- End bearing for a shaft that swings two pallet hooks on a robot gripper.
- It goes on the end of a 40 x 40 mm aluminium bar, which has two M8 threads on its vertical centre line, 10 mm above and below the middle.
- The shaft is 20 mm thick and parallel to the bar, 55 mm to one side at mid-height. It turns in a bought bronze bush, 24 mm outside and 12 mm long.
- A 40 mm shaft collar runs against the outer side.
- Load on the bush: about 280 N across the shaft while a pallet is drawn.
- The shaft swings a part of a turn, once per pallet, in lint.
- Quantity: 800 a year.

Every interface lies in one plane, so a flat plate does the job. Its thickness is the bush's length, 12 mm, which leaves no bush end standing out toward the collar.

Round the 24 mm seat I keep 10 mm of metal, which makes the plate 44 mm high. It covers the bar's end with 2 mm over above and below. From the shaft, 280 N at 55 mm bends the plate edgewise with 15 N m, between 5 and 6 MPa across the screw holes. The bush carries 280 / (20 x 12) = 1.2 MPa, little for bronze that seldom turns.

I laser-cut it from 6061-T6, 97 mm long, with 20 mm corners at the shaft's end. The bush seat is then reamed in the same jig that drills the two 9 mm holes for the M8 screws, so that their distance is the same at both ends of the bar. The screws have 0.5 mm of play all round, which lets a plate tilt by 1 in 20 and moves the shaft almost 3 mm up or down. So the plate's square end is held flush with the bar's side while the screws are tightened, with the shaft in both bushes, and that sets the shaft parallel to the bar. The plate is symmetrical, so one piece fits either end.

The part in build123d (millimetres):

```python
"""Hook bracket. The origin is the middle of the bar's end; z points away from the bar, y is vertical, and the shaft lies toward -x."""

import math
from functools import cache
from typing import NamedTuple
from build123d import *

LEAD_IN = 0.5  # chamfer on bores, spigots and shaft ends
PITCHES = {3: 0.5, 4: 0.7, 5: 0.8, 6: 1, 8: 1.25, 10: 1.5, 12: 1.75, 16: 2, 20: 2.5}
CLEARANCE_HOLES = {3: 3.4, 4: 4.5, 5: 5.5, 6: 6.6, 8: 9, 10: 11, 12: 13.5, 16: 17.5, 20: 22}
COUNTERBORES = {4: 8, 5: 10, 6: 11, 8: 15, 10: 18, 12: 20, 16: 26, 20: 33}
FACE_GROOVE = 4
UP = (0, 0, 1)
RIGHT = (0, 1, 0)
REAR = (1, 0, 0)
HANGING = (Align.CENTER, Align.CENTER, Align.MAX)
CENTRE = [(0, 0)]


def on(way, x=0, y=0, z=0):
    """The plane of a face that looks that way. Its own x is the piece's x, or y on front and rear faces."""
    return Plane((x, y, z), x_dir=RIGHT if way[0] else REAR, z_dir=way)


def grid(us, vs):
    return [(u, v) for u in us for v in vs]


def both(*values):
    return [side * value for value in values for side in (-1, 1)]


class Holes(NamedTuple):
    """Like holes in one face. steps: (diameter, depth from the face), the widest first."""

    name: str
    plane: Plane
    steps: list
    spots: list = CENTRE
    kind: str = "seat"  # a bored seat with a lead-in, or drilled, tapped, reamed, countersunk, milled, groove, face groove, rim
    pitch: float = 0
    pointed: bool = False  # the drill's cone is drawn
    width: float = FACE_GROOVE  # of a face groove


def tapped(name, plane, size, depth, spots=CENTRE, through=False, pitch=None):
    pitch = pitch or PITCHES[size]
    steps = [(size, depth)] if through else [(size, depth), (round(size - pitch + 0.01, 1), depth + math.ceil(2 * pitch))]
    return Holes(name, plane, steps, spots, "tapped", pitch)


class Screws(NamedTuple):
    """A pattern of screws, and the holes that it needs. grip: from the joint face to under the heads."""

    name: str
    size: int
    length: int
    grip: float
    spots: list
    standard: str = "ISO4762"

    def threads(self, plane, through=0):
        depth = through or math.ceil(self.length - self.grip + 2 * PITCHES[self.size])
        return tapped(f"{self.name} threads", plane, self.size, depth, self.spots, bool(through))

    def holes(self, plane, sunk=0):
        """Through the clamped piece; plane is its joint face, looking toward the heads."""
        steps = [(COUNTERBORES[self.size], sunk)] if sunk else []
        steps.append((CLEARANCE_HOLES[self.size], self.grip + sunk))
        kind = "countersunk" if self.standard == "ISO10642" else "drilled"
        return Holes(f"{self.name} holes", plane.offset(self.grip + sunk), steps, self.spots, kind)

    def fitted(self, *joint_faces):
        screw = make_screw(self.standard, self.size, self.length)
        return [face * Pos(u, v, self.grip) * screw for face in joint_faces for u, v in self.spots]


COUNTERSINK = 13.6  # ISO 10642 M6


def cut(*features):
    """Cuts holes and seats into the piece that is being built."""
    for holes in features:
        mouth = holes.steps[0][0] / 2
        if holes.kind == "face groove":
            extrude(holes.plane * (disc(2 * mouth) - disc(2 * (mouth - holes.width))), -holes.steps[0][1], mode=Mode.SUBTRACT)
            continue
        if holes.kind == "rim":
            add(spun([(mouth + LEAD_IN, -2 * LEAD_IN), (mouth + LEAD_IN, LEAD_IN), (mouth - 2 * LEAD_IN, LEAD_IN)], holes.plane), mode=Mode.SUBTRACT)
            continue
        flare = {"seat": LEAD_IN, "countersunk": COUNTERSINK / 2 - mouth}.get(holes.kind)
        with Locations(*[holes.plane.location * Pos(spot) for spot in holes.spots]):
            for diameter, depth in holes.steps:
                Cylinder(diameter / 2, depth, align=HANGING, mode=Mode.SUBTRACT)
            if flare:
                Cone(mouth, mouth + flare, flare, align=HANGING, mode=Mode.SUBTRACT)
            if holes.pointed:
                with Locations((0, 0, -depth)):
                    Cone(0, diameter / 2, 0.3 * diameter, align=HANGING, mode=Mode.SUBTRACT)


def outline(*corners):
    """A face through corners (u, v) or (u, v, radius), anticlockwise."""
    points, turns = [Vector(c[0], c[1]) for c in corners], []
    for k, (corner, here) in enumerate(zip(corners, points)):
        back, ahead = (points[k - 1] - here).normalized(), (points[(k + 1) % len(points)] - here).normalized()
        radius, half = sum(corner[2:]), math.acos(back.dot(ahead)) / 2
        leg, crown = radius / math.tan(half), radius / math.sin(half) - radius
        turns.append([here + back * leg, here + (back + ahead).normalized() * crown, here + ahead * leg] if radius else [here])
    with BuildLine() as line:
        for last, turn in zip(turns[-1:] + turns, turns):
            if (turn[0] - last[-1]).length > 1e-6:
                Line(last[-1], turn[0])
            if len(turn) == 3:
                ThreePointArc(*turn)
    return Face(line.wire())


def disc(diameter, u=0, v=0):
    return Face(Wire.make_circle(diameter / 2, Plane((u, v, 0))))


def spun(corners, plane=Plane.XY):
    """An outline in (radius, height) revolved about the plane's normal."""
    with BuildPart() as body:
        revolve(Plane.XZ * outline(*corners), Axis.Z)
    return plane * body.part


HOOK_SHAFT_OUT = 55
HOOK_BUSH = 24
HOOK_BRACKET_SCREWS = Screws("Hook bracket screw", 8, 30, 12, grid([0], both(10)))
HOOK_BRACKET_HOLES = [
    HOOK_BRACKET_SCREWS.holes(on(UP)),
    Holes("bush seat", on(UP, -HOOK_SHAFT_OUT, z=HOOK_BRACKET_SCREWS.grip), [(HOOK_BUSH, HOOK_BRACKET_SCREWS.grip)], kind="reamed"),
]
HEADS = {4: (7, 3), 5: (8.5, 4), 6: (10, 5), 8: (13, 6), 10: (16, 8), 12: (18, 10), 16: (24, 14), 20: (30, 17)}  # diameter, key


@cache
def make_screw(standard, size, length):
    (head, key), height = HEADS[size], size
    crown = [(size / 2, 0), (head / 2, 0), (head / 2, 0.9 * size), (head / 2 - 0.1 * size, size)]
    if standard == "ISO7380":
        crown, height, key = [(3, 0), (5.25, 0), (5.25, 0.6), (4.2, 2.1), (2.6, 3.3)], 3.3, 4
    if standard == "ISO10642":
        crown, height, key = [(3, -3.72), (6.72, 0)], 0, 4
    if standard == "ISO4026":
        crown, height, key = [(size / 2, 0)], 0, size / 2
    with BuildPart() as screw:
        add(spun([(0, -length), (size / 2 - 0.6, -length), (size / 2, 0.6 - length), *crown, (0, height)]))
        with BuildSketch(Plane.XY.offset(height)):
            RegularPolygon(key / 2, 6, major_radius=False)
        extrude(amount=-0.6 * key, mode=Mode.SUBTRACT)
    return screw.part


face = outline((-HOOK_SHAFT_OUT - 22, -22, 20), (20, -22, 5), (20, 22, 5), (-HOOK_SHAFT_OUT - 22, 22, 20))
thickness = HOOK_BRACKET_SCREWS.grip
holes = HOOK_BRACKET_HOLES
windows = ()

with BuildPart() as piece:
    extrude(face, thickness)
    for window in windows:
        extrude(window, thickness, mode=Mode.SUBTRACT)
    cut(*holes)

result = piece.part
```
